The front of an indoor robot needs a smooth cover that also holds its sensors in line. Distances ahead are from the drive axle, heights from the floor, in mm.

- It meets the body 240 ahead, where that is 458 wide at height 86, leans inward 1.5° and is 346 high.
- Three snap-in sonars at height 144 face 0° and 26° to each side: 18.5 holes in a 2 to 4 wall.
- Two flat light windows, 110 x 22, face forward and up, 105 each side of the middle.
- A camera lens ends 352 ahead at height 288 and needs a flat window of 40 x 23.
- Floor sensors look out through an 80 x 21 opening at height 194, behind a nameplate with an M3 screw 49 each side of the middle.
- The pressed bumper comes back to 369.5 ahead.
- A scanner looks out above height 361.
- M4 screws hold it: two enter blocks on the chassis, 255 ahead at height 110, and two enter nuts in strips behind the body's sides, 254 ahead at height 312.
- It comes off for repairs and takes light knocks. 100 a year.

One large, curved shell at 100 a year suits vacuum forming: 5 mm ABS over one mould, then routed and painted. The sheet stretches to about 1.8 times its area, which leaves 2.8 mm on average, close to the 3 mm drawn; a 3 mm sheet would end at 1.7 mm. The sonars' catches accept 2 to 4 mm, so the first shell's wall is measured at their holes.

The sides and top open by 3° toward the seam, so the shell leaves its mould. Outer edges are rounded to 10 mm and those of the sonars' groove to 7 mm, which keeps the sheet from thinning sharply. The nose reaches 369 mm ahead, just behind the pressed bumper.

Each sensor gets its own surface. A groove 7 mm deep with sloping sides sets the sonars back from knocks. A facet at 27° gives the lights a flat seat. The middle is set back 8 mm, which puts the camera's window close to its lens.

Four 4.5 mm holes fix the cover from outside, two low and two near the top, so no screw has to be reached from behind. Two 3.4 mm holes take the nameplate's screws.

The model, in CadQuery:

```python
"""Front cover."""

import math
import cadquery as cq

sin = lambda a: math.sin(math.radians(a))
cos = lambda a: math.cos(math.radians(a))
tan = lambda a: math.tan(math.radians(a))
X, Y, Z = cq.Vector(1, 0, 0), cq.Vector(0, 1, 0), cq.Vector(0, 0, 1)
SIDES = (-1, 1)  # left, right
THIN = 1.52
HEAVY = 4.76
SHEET_R = 2
CLEAR = {3: 3.4, 4: 4.5, 5: 5.5, 6: 6.6, 8: 9}
WALL = 3
BODY_X, BODY_Y, BODY_Z0, BODY_Z1 = 229, 369, 86, 346
LEAN, DRAFT = 1.5, 3
CROWN_R, CORNER_R, EDGE_R, BLEND_R = 1200, 95, 10, 7
SEAM_Y = 240
SEAM_Z = 312
TIE_SCREW_END = 14
FACET_Y, FACET_ANGLE = 296, 27
SMILE_Z, SMILE_R, SMILE_ANGLE, SMILE_DEPTH = 220, 1000, 50, 8
BAND_Z, BAND_H, BAND_DEPTH, BAND_END = 144, 52, 7, 44
SONAR_D, SONAR_TURNS = 18.5, (-26, 0, 26)
LIGHT_X, LIGHT_V, LIGHT_L, LIGHT_W, WINDOW_R = 105, -26, 110, 22, 4
EYE_Z, EYE_W, EYE_H, EYE_R = 288, 40, 23, 7
NAME_Z = 194
NAME_TURN = 2.35
DROP_WINDOW_W = 80
DROP_WINDOW_H = 21
LUG_H = 10
MOUNT_SIDE_Y = 255
CHASSIS_Z = 100
CHASSIS_TOP = CHASSIS_Z + HEAVY
AXIS_L = 1000  # half the length of the lines that things turn about


def creases(part, where):
    """The sharp edges of a body whose middle `where` accepts."""
    body = part.val()

    def sharp(edge):
        middle = edge.positionAt(0.5)
        if not where(middle):
            return False
        pair = edge.ancestors(body, "Face").Faces()
        return len(pair) == 2 and math.degrees(pair[0].normalAt(middle).getAngle(pair[1].normalAt(middle))) > 5

    return part.edges().filter(sharp)


def flip(p):
    return (-p[0], p[1])


def corner_centre(tip):
    """The middle of a plan's corner arc, and how far the crown has turned where the two meet."""
    x, y = BODY_X - CORNER_R, 0
    for _ in range(6):
        y = CROWN_R - tip - math.sqrt((CROWN_R - CORNER_R) ** 2 - x * x)
        x = BODY_X - CORNER_R / cos(DRAFT) + (y + SEAM_Y) * tan(DRAFT)
    return x, y, math.degrees(math.asin(x / (CROWN_R - CORNER_R)))


CORNER_X, CORNER_Y, CROWN_TURN = corner_centre(BODY_Y)
RUN_OUT = 20  # the formed sheet runs on past the trim lines


def skin(turn, z, depth=0):
    """The nose where it faces `turn` degrees off the front, `depth` under its skin; z of the plane points outward."""
    on_crown = abs(turn) <= CROWN_TURN
    centre = cq.Vector(0, CROWN_R - BODY_Y, z) if on_crown else cq.Vector(math.copysign(CORNER_X, turn), CORNER_Y, z)
    out = cq.Vector(sin(turn), -cos(turn), 0)
    normal = out * cos(LEAN) + Z * sin(LEAN)
    radius = (CROWN_R if on_crown else CORNER_R) - (z - BODY_Z0) * tan(LEAN)
    return cq.Plane(centre + out * radius - normal * depth, cq.Vector(cos(turn), sin(turn), 0), normal)


def slope(y, angle, depth=0):
    """A face that falls forward from the height of the top at -y; y of the plane runs uphill."""
    normal = cq.Vector(0, -sin(angle), cos(angle))
    return cq.Plane(cq.Vector(0, -y, BODY_Z1) - normal * depth, X, normal)


def facet(x, depth=0):
    face = slope(FACET_Y, FACET_ANGLE, depth)
    return cq.Plane(face.toWorldCoords((x, LIGHT_V, 0)), face.xDir, face.zDir)


EYE_Y = skin(0, EYE_Z).origin.y + SMILE_DEPTH


def leaning_nose(inset, set_back):
    """The plain nose with its leaning walls, `inset` under the skin: a crown, two round corners, and sides that run back past the seam."""
    less = inset / cos(LEAN) - RUN_OUT * tan(LEAN)
    x, y, turn = corner_centre(BODY_Y - set_back)
    half_w, tip, corner = BODY_X - less / cos(DRAFT), BODY_Y - set_back - less, CORNER_R - less
    on_corner = lambda a: (x + corner * sin(a), y - corner * cos(a))
    blend, middle, side = on_corner(turn), on_corner((turn + 90 - DRAFT) / 2), on_corner(90 - DRAFT)
    end = (half_w + RUN_OUT * tan(DRAFT), RUN_OUT - SEAM_Y)
    return (
        cq.Workplane("XY", origin=(0, 0, BODY_Z0 - RUN_OUT))
        .moveTo(*flip(blend))
        .threePointArc((0, -tip), blend)
        .threePointArc(middle, side)
        .lineTo(*end)
        .lineTo(*flip(end))
        .lineTo(*flip(side))
        .threePointArc(flip(middle), flip(blend))
        .close()
        .extrude(BODY_Z1 - BODY_Z0 + 2 * RUN_OUT, taper=LEAN)
    )


def band(inset):
    """The sonar band: a flat-bottomed groove that follows the nose and ends round."""
    floor, rim, over = BAND_DEPTH + inset, BAND_H / 2 + inset * math.sqrt(2), 4
    low, top = (rim - floor, -floor), (rim + over, over)
    section = (
        cq.Sketch()
        .polygon([flip(top), flip(low), low, top, flip(top)])
        .vertices("<Y")
        .fillet(BLEND_R + inset)
    )
    half_section = (
        cq.Sketch()
        .polygon([(0, -floor), low, top, (0, over), (0, -floor)])
        .vertices(cq.selectors.NearestToPointSelector((*low, 0)))
        .fillet(BLEND_R + inset)
    )

    def across(turn):
        place = skin(turn, BAND_Z)
        return cq.Plane(place.origin, place.yDir, place.xDir)

    def sweep_round(start, end, x, y):
        plane = across(start)
        axis = [plane.toLocalCoords(cq.Vector(x, y, z)).toTuple() for z in (-AXIS_L, AXIS_L)]
        return cq.Workplane(plane).placeSketch(section).revolve(end - start, *axis)

    groove = (
        sweep_round(-BAND_END, -CROWN_TURN, -CORNER_X, CORNER_Y)
        .union(sweep_round(-CROWN_TURN, CROWN_TURN, 0, CROWN_R - BODY_Y))
        .union(sweep_round(CROWN_TURN, BAND_END, CORNER_X, CORNER_Y))
    )
    for s in SIDES:
        groove = groove.union(
            cq.Workplane(across(s * BAND_END))
            .placeSketch(half_section)
            .revolve(180, (0, s * AXIS_L, 0), (0, -s * AXIS_L, 0))
        )
    return groove


def capped_nose(inset, set_back=0, smile=False):
    """The nose under its top and its sloping facet, with round edges. With `smile` it is the chin: hollowed from above by a slanting cylinder."""
    nose = leaning_nose(inset, set_back)
    for plane in (slope(SEAM_Y, DRAFT, inset), slope(FACET_Y, FACET_ANGLE, inset)):
        nose = nose.cut(cq.Workplane(plane).box(1000, 1000, 500, centered=(True, True, False)))
    if smile:
        axis = cq.Vector(0, cos(SMILE_ANGLE), sin(SMILE_ANGLE))
        centre = skin(0, SMILE_Z).origin + X.cross(axis) * SMILE_R
        nose = nose.cut(cq.Workplane(cq.Plane(centre, X, axis)).cylinder(600, SMILE_R + inset))
    return creases(nose, lambda p: p.y < -SEAM_Y and p.z > BODY_Z0).fillet(EDGE_R - inset)


def nose_body(inset):
    """The front end of the body as a solid, `inset` under the skin, with its smile and facet."""
    nose = capped_nose(inset, smile=True).union(capped_nose(inset, SMILE_DEPTH)).cut(band(inset))
    return creases(nose, lambda p: abs(p.z - BAND_Z) < BAND_H / 2 + 5).fillet(BLEND_R - inset)


side_x = lambda z: BODY_X - (z - BODY_Z0) * tan(LEAN)


def side_wall(s, z=SEAM_Z, depth=0):
    """The body's flank at height z, `depth` under its skin; z of the plane points outward, y up."""
    normal = cq.Vector(s * cos(LEAN), 0, sin(LEAN))
    return cq.Plane(cq.Vector(s * side_x(z), 0, z) - normal * depth, Y * s, normal)


TIE_HALF = SEAM_Y - (SHEET_R + THIN) * tan(DRAFT / 2)


def tie_screw(s):
    """The screw into the bent end of the tie that runs along the inside of a flank."""
    tie = side_wall(s, depth=WALL)
    run = TIE_HALF + (SHEET_R + THIN + WALL) * sin(DRAFT) + TIE_SCREW_END * cos(DRAFT)
    rise = (THIN + WALL) * cos(DRAFT) - THIN - SHEET_R * (1 - cos(DRAFT)) - TIE_SCREW_END * sin(DRAFT)
    return cq.Plane(tie.toWorldCoords((-s * run, 0, rise)), tie.yDir, tie.zDir * cos(DRAFT) - Y * sin(DRAFT))


def mount_screw(s):
    """The screw into the lug that stands on the chassis, against the inside of a flank."""
    inside = skin(s * (90 - DRAFT), CHASSIS_TOP + WALL * sin(LEAN), WALL)
    along = -s * (MOUNT_SIDE_Y + inside.origin.y) / cos(DRAFT)
    return cq.Plane(inside.toWorldCoords((along, LUG_H / 2 / cos(LEAN), WALL)), inside.xDir, inside.zDir)


NOSE_SCREWS = [mount_screw(s) for s in SIDES] + [tie_screw(s) for s in SIDES]


def drill(plane, d):
    """A round hole through the wall at `plane`."""
    return cq.Workplane(plane).cylinder(4 * WALL, d / 2)


def window(plane, w, h, r, depth):
    """A round-cornered opening that goes `depth` inward from `plane`."""
    return cq.Workplane(plane).placeSketch(cq.Sketch().rect(w, h).vertices().fillet(r)).extrude(-depth)


cover = (
    nose_body(0)
    .cut(nose_body(WALL))
    .intersect(
        cq.Workplane("XY", origin=(0, -SEAM_Y - 100, BODY_Z0)).box(600, 200, 300, centered=(True, True, False))
    )
)
for turn in SONAR_TURNS:
    cover = cover.cut(drill(skin(turn, BAND_Z, BAND_DEPTH), SONAR_D))
for screw in NOSE_SCREWS:
    cover = cover.cut(drill(screw, CLEAR[4]))
for s in SIDES:
    cover = cover.cut(window(facet(s * LIGHT_X, -1), LIGHT_L, LIGHT_W, WINDOW_R, WALL + 2))
cover = cover.cut(window(cq.Plane((0, EYE_Y - 2 * WALL, EYE_Z), X, Y * -1), EYE_W, EYE_H, EYE_R, 4 * WALL))
cover = cover.cut(window(skin(0, NAME_Z, -2 * WALL), DROP_WINDOW_W, DROP_WINDOW_H, WINDOW_R, 4 * WALL))
for s in SIDES:
    cover = cover.cut(drill(skin(s * NAME_TURN, NAME_Z), CLEAR[3]))

result = cover
```
